In a two-finger gripper, this part swings a finger and is geared to its opposite number so that both fingers move together. Both sides must use the same part, not turned over.

- It turns about a pivot and carries the finger's pin 34 mm away. At each point an M3 screw clamps it to a tapped sleeve.
- The two pivots are 30 mm apart, across the gripper.
- The arm swings from 3 to 59 degrees outward from straight ahead.
- One of the pair is driven by a pinion: nine teeth, module 1.5, 20 degrees, profile shift 0.35. Its centre is 22.2 mm from the pivot, behind it and 6 mm toward the gripper's middle.
- A clutch limits the pinion to 0.25 N m. If one finger jams, its crank gets all of the resulting 0.56 N m.
- Room along the pivot is 5 mm.
- 2,000 a year, in dusty classrooms without lubrication.

Pivots 30 mm apart and module 1.5 give 20 teeth on each crank. Gear and arm are one flat piece of 3 mm 5052. The laser cuts it with stock left on the flanks, and a small end mill finishes them, as a laser edge is too rough to run dry. It is then anodised.

The swing needs teeth only on the sides and back, so I cut 16 and let the 9 mm wide arm grow out of the rest. The teeth stand a quarter pitch off the arm's line; that lets two like cranks mesh in mirrored positions.

The tooth load is 250 / 6.75 = 37 N, or 37 / (3 × 1.5 × 0.32) = 26 MPa at the root. With one finger jammed the arm bends at 556 / 40.5 = 14 MPa. Both holes are 3.1 mm, close on the M3 screws that clamp the sleeves.

The part in CadQuery (millimetres):

```python
"""Crank."""

from math import acos, cos, degrees, pi, radians, sin, tan
import cadquery as cq

CLAW_SHEET = 3
MODULE, PRESSURE_ANGLE, BACKLASH = 1.5, 20, 0.1
CRANK_TEETH, CRANK_FIRST_TOOTH, CRANK_CUT_TEETH, CRANK_W = 20, 49.5, 16, 9
LINK_L = 34
LINK_HOLE_D = 3.1


def polar(radius, angle):
    return radius * cos(radians(angle)), radius * sin(radians(angle))


def flank(teeth, shift, tip_r, middle, side):
    """Three points of an involute flank from the base circle to the tip, for a tooth at the angle middle."""
    involute = lambda a: tan(a) - a
    alpha, pitch_r = radians(PRESSURE_ANGLE), MODULE * teeth / 2
    base_r = pitch_r * cos(alpha)
    half = (MODULE * (pi / 2 + 2 * shift * tan(alpha)) - BACKLASH) / (2 * pitch_r) + involute(alpha)
    return [polar(r, middle + side * degrees(half - involute(acos(base_r / r)))) for r in (base_r, (base_r + tip_r) / 2, tip_r)]


def tooth_gap(teeth, shift, tip_r, middle):
    """The room between two teeth, with a round root."""
    root_r = MODULE * (teeth / 2 - 1.25 + shift)
    before, after = flank(teeth, shift, tip_r, middle - 180 / teeth, 1), flank(teeth, shift, tip_r, middle + 180 / teeth, -1)
    return (
        cq.Workplane("XY")
        .moveTo(*before[0])
        .threePointArc(before[1], before[2])
        .lineTo(*polar(tip_r + 2 * MODULE, middle))
        .lineTo(*after[2])
        .threePointArc(after[1], after[0])
        .threePointArc(polar(root_r, middle), before[0])
        .close()
        .extrude(CLAW_SHEET)
    )


def crank_blank():
    arm = cq.Workplane("XY").center(LINK_L / 2, 0).slot2D(LINK_L + CRANK_W, CRANK_W).extrude(CLAW_SHEET)
    return cq.Workplane("XY").circle(MODULE * (CRANK_TEETH / 2 + 1)).extrude(CLAW_SHEET).union(arm)


def crank_gaps():
    """Angles of the tooth gaps. The teeth stand a quarter pitch off the arm, so two like cranks mesh."""
    return [CRANK_FIRST_TOOTH + (k - 0.5) * 360 / CRANK_TEETH for k in range(CRANK_CUT_TEETH + 1)]


crank = crank_blank()
for angle in crank_gaps():
    crank = crank.cut(tooth_gap(CRANK_TEETH, 0, MODULE * (CRANK_TEETH / 2 + 1) + 0.05, angle))

result = (
    crank.faces(">Z")
    .workplane(origin=(0, 0, 0))
    .pushPoints([(0, 0), (LINK_L, 0)])
    .hole(LINK_HOLE_D)
)
```
